Each rotor of a toy drone needs a carrier for its motor and propeller bearings, which is also a landing foot. 400,000 a year.

Datum: propeller axis at floor level, x outward.
- Motor: 7.0 x 20 can at x = -6.9, shaft up, top at z 29. Two 0.6 mm leads leave its bottom for a frame channel at least 5.5 wide, which leaves the frame's collar at x = -13 and lies above z 24.2.
- Bearings: two bushes, 3.0 across and 2.5 long, bottoms at z 21.5 and 27.7, to be pressed in. A shaft with a 2.4 mm head enters from below.
- Gears of module 0.3 run above z 30, so the 6.9 centres matter most.
- Frame: an egg-shaped collar ends at z 24.2, 16.2 across round the propeller axis and 12.2 round the motor. It has bosses for 1.4 mm screws at y = ±5.

Loads: 9 N up at the foot in a hard landing, and 20 N along the shaft when a propeller is changed. Keep it light.

The centres decide the layout: motor seat and bearing bores belong in one moulding, and one core forms the seat and the upper bore. PP at 0.7 mm keeps it light and lets it give on landing.

The can stands on steps at z 9. Four ribs hold it in a 6.9 bore, set 0.07 toward the gear, so that the two furthest from the gear press it against a rest. That rest climbs the bearing tube to z 27.5, close to the pinion, and so fixes the centres at the top.

The tube is 4.8 across, with 2.9 bores for the bushes. A shoulder between them takes the 20 N both ways, and a gusset ties the tube to the bowl.

The sleeve runs down to z 0 and ends in an R4 foot. A slot 1.8 wide lets the leads out to a duct toward the frame's channel. The screws sit on both flanks, against sideways knocks, and a lug finds the collar.

CAD program (build123d, mm):

```python
"""Motor pod."""

from functools import cache
from math import radians, sqrt, tan
from build123d import *

WALL = 0.7  # the least that PP fills, for the sake of the flying mass
DRAFT, RIB_DRAFT = 1, 0.6
GAP = 0.1  # the moulder's tolerance
PLAY = 2 * GAP  # between pieces that must pass each other
SPLIT = 24.2  # underside of the frame's collar, against which the pod is screwed
CLEAR_D = 1.55
COUNTERBORE_D = 3.1
BOSS_D = 3.0
ARM_HALF = 2.75
MODULE = 0.3
PINION_TEETH = 9
GEAR_TEETH = 37
CENTRES = MODULE * (PINION_TEETH + GEAR_TEETH) / 2
POD_R, POD_SMALL_R = 8.1, 6.1
BOWL_FLOOR, BOWL_ROUND = 21.8, 1.6
SLEEVE_ROWS = [(0, 5.3), (15, 5.6), (23.6, 6)]  # height, radius
FOOT_ROUND = 4
DUCT_END, DUCT_FLOOR = -16.2, 16.3
SLOT_W, SLOT_Z = 1.8, 5.5
POD_SCREW_AT = 5
POD_SCREWS = [Rot(0, 0, way * 90) * Pos(POD_SCREW_AT, 0) for way in (-1, 1)]  # one on each flank, against a knock on the foot
TUBE_R, TUBE_Z, TUBE_TOP = 2.4, 18.5, 30
MOTOR_D = 7
MOTOR_L = 20
MOTOR_Z = 9
GRIP_TOP, MOTOR_REST_TOP = 21.5, 27.5
GRIP_OFFSET = 0.07  # the ribs' bore lies toward the gear, since the sleeve gives on its slotted side
PRESS = 0.1
MOTOR_PRESS = 0.1
BUSH_D = 3
BUSH_L = 2.5
LOWER_BUSH_Z, UPPER_BUSH_Z = 21.5, 27.7
LEAN = tan(radians(DRAFT))
UP = (Align.CENTER, Align.CENTER, Align.MIN)


def post(d, root, tip, draft=RIB_DRAFT):
    """A drafted boss or core pin, d across at its tip."""
    length, base = abs(tip - root), Plane((0, 0, root), z_dir=(0, 0, tip - root))
    return Solid.make_cone(d / 2 + length * tan(radians(draft)), d / 2, length, base) if draft else Solid.make_cylinder(d / 2, length, base)


def fin(x0, x1, thick, root, tip, draft=RIB_DRAFT):
    """A drafted rib along x, as thick as given at its tip."""
    more = abs(tip - root) * tan(radians(draft))
    levels = [Wire.make_polygon([(x0 - m, -thick / 2 - m, z), (x1 + m, -thick / 2 - m, z), (x1 + m, thick / 2 + m, z), (x0 - m, thick / 2 + m, z)]) for z, m in ((root, more), (tip, 0))]
    return Solid.make_loft(levels, ruled=True)


def egg(inset, z):
    """A pod's outline round gear and motor."""
    big, small = POD_R - inset, POD_SMALL_R - inset
    c = (small - big) / CENTRES
    s = sqrt(1 - c * c)
    with BuildSketch(Plane.XY.offset(z)) as outline:
        with BuildLine():
            nose = ThreePointArc((big * c, -big * s), (big, 0), (big * c, big * s))
            tail = ThreePointArc((small * c - CENTRES, small * s), (-small - CENTRES, 0), (small * c - CENTRES, -small * s))
            Line(nose @ 1, tail @ 0)
            Line(tail @ 1, nose @ 0)
        make_face()
    return outline.sketch


def placed(places, shape):
    return [place * shape for place in places]


def counterbore(seat, floor):
    """The room for a screw's head and shank, from below."""
    return post(COUNTERBORE_D, floor - 1, seat, DRAFT).fuse(post(CLEAR_D, seat - 1, seat + 3, 0))


@cache
def pod_body(inset):
    """Bowl, motor sleeve with its foot, and the duct for the leads."""
    with BuildPart() as body:
        with BuildPart() as bowl:
            extrude(egg(inset, SPLIT), BOWL_FLOOR + inset - SPLIT, taper=DRAFT)
            fillet(bowl.edges().group_by(Axis.Z)[0], BOWL_ROUND - inset)
        with BuildSketch(Plane.XZ.shift_origin((-CENTRES, 0, 0))) as profile:
            side = [(r - inset, max(z, inset)) for z, r in SLEEVE_ROWS]
            Polygon((0, inset), *side, (0, side[-1][1]), align=None)
            fillet(profile.vertices().group_by(Axis.Y)[0].sort_by(Axis.X)[-1], FOOT_ROUND - inset)
        revolve(axis=Axis((-CENTRES, 0, 0), (0, 0, 1)))
        more = (SPLIT - DUCT_FLOOR - inset) * LEAN
        add(fin(DUCT_END + inset + more, -CENTRES, 2 * (ARM_HALF - inset * 1.25 - more), SPLIT, DUCT_FLOOR + inset, DRAFT))
    return body.part


def lead_slot():
    return fin(-CENTRES - SLEEVE_ROWS[1][1] - GAP, -CENTRES, SLOT_W, SPLIT + 1, SLOT_Z)


@cache
def make_motor_pod():
    with BuildPart() as pod:
        add(pod_body(0))
        add([pod_body(WALL), lead_slot()], mode=Mode.SUBTRACT)
        # bearing tube, and its gusset under the bowl
        add([post(2 * TUBE_R, BOWL_FLOOR + WALL / 2, TUBE_TOP), post(2 * TUBE_R, BOWL_FLOOR + WALL / 2, TUBE_Z)])
        add(post(2 * TUBE_R, 2, TUBE_Z + 1, DRAFT) & pod_body(WALL / 2))
        with BuildPart(mode=Mode.PRIVATE) as gusset:
            with BuildSketch(Plane.XZ):
                top = BOWL_FLOOR + WALL / 2
                Polygon((0, TUBE_Z + GAP), (TUBE_R - GAP, TUBE_Z + GAP), (POD_R - BOWL_ROUND - PLAY, top), (0, top), align=None)
            extrude(amount=WALL, both=True)
            add(fin(0, POD_R, WALL, BOWL_FLOOR + WALL, TUBE_Z), mode=Mode.INTERSECT)
        add(gusset.part)
        # four ribs grip the motor, which stands on their steps
        with BuildPart(mode=Mode.PRIVATE) as grip:
            with Locations((-CENTRES, 0)):
                with PolarLocations(0, 4, 45):
                    add([fin(2.6, POD_R, WALL, 0, MOTOR_Z), fin(MOTOR_D / 2 - PLAY, POD_R, WALL, 0, GRIP_TOP)])
            add(pod_body(WALL / 2), mode=Mode.INTERSECT)
            with Locations((GRIP_OFFSET - CENTRES, 0, MOTOR_Z)):
                Cylinder((MOTOR_D - MOTOR_PRESS) / 2, MOTOR_L, align=UP, mode=Mode.SUBTRACT)
                with Locations((0, 0, GRIP_TOP - MOTOR_Z - 0.8)):
                    Cone((MOTOR_D - MOTOR_PRESS) / 2, MOTOR_D / 2 + 0.5, 1, align=UP, mode=Mode.SUBTRACT)
        add(grip.part)
        # they press it against a rest up the bearing tube, which sets the gears' centres
        with BuildPart(mode=Mode.PRIVATE) as rest:
            add(fin(MOTOR_D / 2 - GAP - CENTRES, WALL / 2 - TUBE_R, WALL, 0, MOTOR_REST_TOP))
            add(pod_body(WALL / 2) + post(2 * CENTRES, SPLIT - WALL, TUBE_TOP), mode=Mode.INTERSECT)
            with Locations((-CENTRES, 0, MOTOR_Z)):
                Cylinder(MOTOR_D / 2, MOTOR_L, align=UP, mode=Mode.SUBTRACT)
                with Locations((0, 0, MOTOR_REST_TOP - MOTOR_Z - 0.8)):
                    Cone(MOTOR_D / 2, MOTOR_D / 2 + 0.5, 1, align=UP, mode=Mode.SUBTRACT)
        add(rest.part)
        # a lug finds the collar
        add(fin(TUBE_R - WALL / 2, POD_R - WALL - PLAY, WALL, BOWL_FLOOR + WALL / 2, SPLIT + 1.5))
        # screw seats, tied to the bearing tube
        for place in POD_SCREWS:
            add([place * post(COUNTERBORE_D + 2 * WALL, BOWL_FLOOR, SPLIT) & pod_body(WALL / 2), place * fin(TUBE_R - WALL / 2 - POD_SCREW_AT, 0, BOSS_D, BOWL_FLOOR + WALL / 2, SPLIT)])
        add(placed(POD_SCREWS, counterbore(SPLIT - WALL, BOWL_FLOOR)), mode=Mode.SUBTRACT)
        # bores for the bushes, either side of a shoulder, with lead-ins
        seat = (BUSH_D - PRESS) / 2
        with BuildSketch(Plane.XZ):
            Polygon((0, 0), (seat + 0.45, 0), (seat + 0.22, LOWER_BUSH_Z - 0.3), (seat, LOWER_BUSH_Z), (seat, LOWER_BUSH_Z + BUSH_L), (seat - 0.26, LOWER_BUSH_Z + BUSH_L), (seat - 0.22, UPPER_BUSH_Z), (seat, UPPER_BUSH_Z), (seat, TUBE_TOP - 0.3), (seat + 0.2, TUBE_TOP), (0, TUBE_TOP), align=None)
        revolve(axis=Axis.Z, mode=Mode.SUBTRACT)
    return pod.part


result = make_motor_pod()
```
